Three pneumatic buttons on a hand-guided gripper need a housing that also carries them. Each has a 22 mm neck, a 29 mm bezel in front and a valve of 28 x 28 x 22 mm behind, with hoses leaving rearward. Taking the housing's upper end and the panel's outer face as datum, two M5 screws hold the housing's right side, as seen from the front, against spacers: 80 mm along and 12 mm deep, and 94 mm along and 26 mm deep. A separate bent back of 1.5 mm sheet closes the rear and both ends; it is held by an M3 screw at each end, 12 mm deep, and comes off for service. Buttons are pressed with 50 N, and drink may splash on them. The shop builds 10 a year.

The buttons push on the panel, and the screws hold one side, so panel and sides should be one piece. I bend it from 1.5 mm 304, laser cut: a panel of 102 x 50 mm with a 106 mm long cheek on each long edge and a tab at each end. Folded on all four edges, the thin panel stays stiff under a thumb.

The 22.5 mm holes are 31 mm apart, which leaves 2 mm between bezels. The cheeks are 61 mm deep, so hoses can turn behind the valves, and their rear corners are cut off at a slant.

The tabs stand 2 mm in from the cheeks' ends. The back's 1.5 mm sheet lies on them and stays within the outline. A thread in 1.5 mm sheet would have only three turns, so each tab has a 4.2 mm hole for a clinch nut. The tabs are bent before the cheeks, which would otherwise block the tool.

The model, in OpenSCAD:

```openscad
// Box shell. The button panel with both cheeks and two tabs for the back.

$fn = 96;

CLEAR_M5 = 5.5;
CLINCH_HOLE = 4.2;  // for a self-clinching M3 nut
BOX_L = 106;
BOX_D = 61;
BOX_W = 50;
BOX_CHAMFER = [10, 17];
BOX_TAB = 18;
BOX_TAB_SCREW = 12;
BOX_GAP = 0.5;
BOX_SCREWS = [[80, 12], [94, 26]];  // along the panel, behind it
BUTTONS = [22, 53, 84];
BUTTON_HOLE = 22.5;
SKIN = 1.5;

edge = SKIN + BOX_GAP;
bend = 2 * SKIN;
eps = 0.01;

// Sheet of thickness t, bent at an inner radius of t: a back along X with a leg down each end.
module bent_section(width, leg, t) {
    module core() {
        translate([2 * t, -2 * leg])
            square([width - 4 * t, 2 * leg - 2 * t]);
    }

    intersection() {
        translate([0, -leg])
            square([width, leg]);
        difference() {
            offset(r = 2 * t) core();
            offset(r = t) core();
        }
    }
}

// A hole from start into the sheet; turn points its Z axis that way.
module bore(d, start, turn, depth) {
    translate(start)
        rotate(turn)
            translate([0, 0, -eps])
                cylinder(d = d, h = depth + 2 * eps);
}

// The box's outline from the panel's upper end round the back to its lower end.
module box_rim() {
    u = BOX_CHAMFER[0];
    w = BOX_CHAMFER[1];
    polygon([
        [0, -2 * SKIN],
        [0, w - BOX_D],
        [u, -BOX_D],
        [BOX_L - u, -BOX_D],
        [BOX_L, w - BOX_D],
        [BOX_L, -2 * SKIN]
    ]);
}

difference() {
    union() {
        // tabs
        translate([edge, 0, bend])
            linear_extrude(height = BOX_W - 2 * bend)
                bent_section(BOX_L - 2 * edge, BOX_TAB, SKIN);

        // cheeks
        translate([BOX_L - edge - bend, 0, 0])
            rotate([0, -90, 0])
                linear_extrude(height = BOX_L - 2 * (edge + bend))
                    bent_section(BOX_W, 2 * bend, SKIN);
        for (z = [0, BOX_W - SKIN])
            translate([0, 0, z])
                linear_extrude(height = SKIN)
                    box_rim();
    }

    for (u = BUTTONS)
        bore(BUTTON_HOLE, [u, 0, BOX_W / 2], [90, 0, 0], SKIN);
    for (s = BOX_SCREWS)
        bore(CLEAR_M5, [s[0], -s[1], 0], [0, 0, 0], SKIN);
    bore(CLINCH_HOLE, [edge, -BOX_TAB_SCREW, BOX_W / 2], [0, 90, 0], SKIN);
    bore(CLINCH_HOLE, [BOX_L - edge, -BOX_TAB_SCREW, BOX_W / 2], [0, -90, 0], SKIN);
}
```
